The pull handle of a rectifier is a steel strap, 7 mm high and 1.5 mm thick, bent to a U, and its edges are too thin for a comfortable pull of 50 N. A cover is wanted on its front bar, which is flat for 35 mm between the bends and has its middle plane 20.25 mm in front of the rectifier's face. At least 18 mm must stay free behind it for fingers, and it must not turn or slide. A fan draws air past it, so height matters too. Plastics have to be V-0. The quantity is 60,000 a year.

A sleeve pushed on from the end cannot pass the bends, and a clip-on one could work loose. I therefore mould PC-ABS V0 straight over the bar, which closes it all round and leaves nothing to assemble.

The wall is 1.2 mm on every face, so the grip measures 9.4 x 3.9 mm and keeps 18.3 mm of finger room. It is 34 mm long, which stops 0.5 mm short of each bend; the mould can then shut on flat steel. The bar's rectangular section keeps the grip from turning, and the bends keep it from sliding.

The mould parts in the plane of the bar. A 0.7 mm radius along the four long edges takes off the sharpness.

The model, in FreeCAD:

```python
"""Handle grip."""

import FreeCAD as App
import Part
from FreeCAD import Vector

STRAP_T, STRAP_H, STRAP_L = 1.5, 7, 21
GRIP_W, GRIP_WALL = 34, 1.2


def centred_box(length, width, height, middle):
    corner = middle - Vector(length / 2, width / 2, height / 2)
    return Part.makeBox(length, width, height, corner)


def make_handle_grip():
    middle = Vector(0, STRAP_T / 2 - STRAP_L, 0)
    strap = centred_box(GRIP_W, STRAP_T, STRAP_H, middle)
    grip = centred_box(GRIP_W, STRAP_T + 2 * GRIP_WALL, STRAP_H + 2 * GRIP_WALL, middle)
    long_edges = [e for e in grip.Edges if e.BoundBox.XLength > GRIP_W / 2]
    return grip.makeFillet(0.7, long_edges).cut(strap)


result = make_handle_grip()
Part.show(result)
```
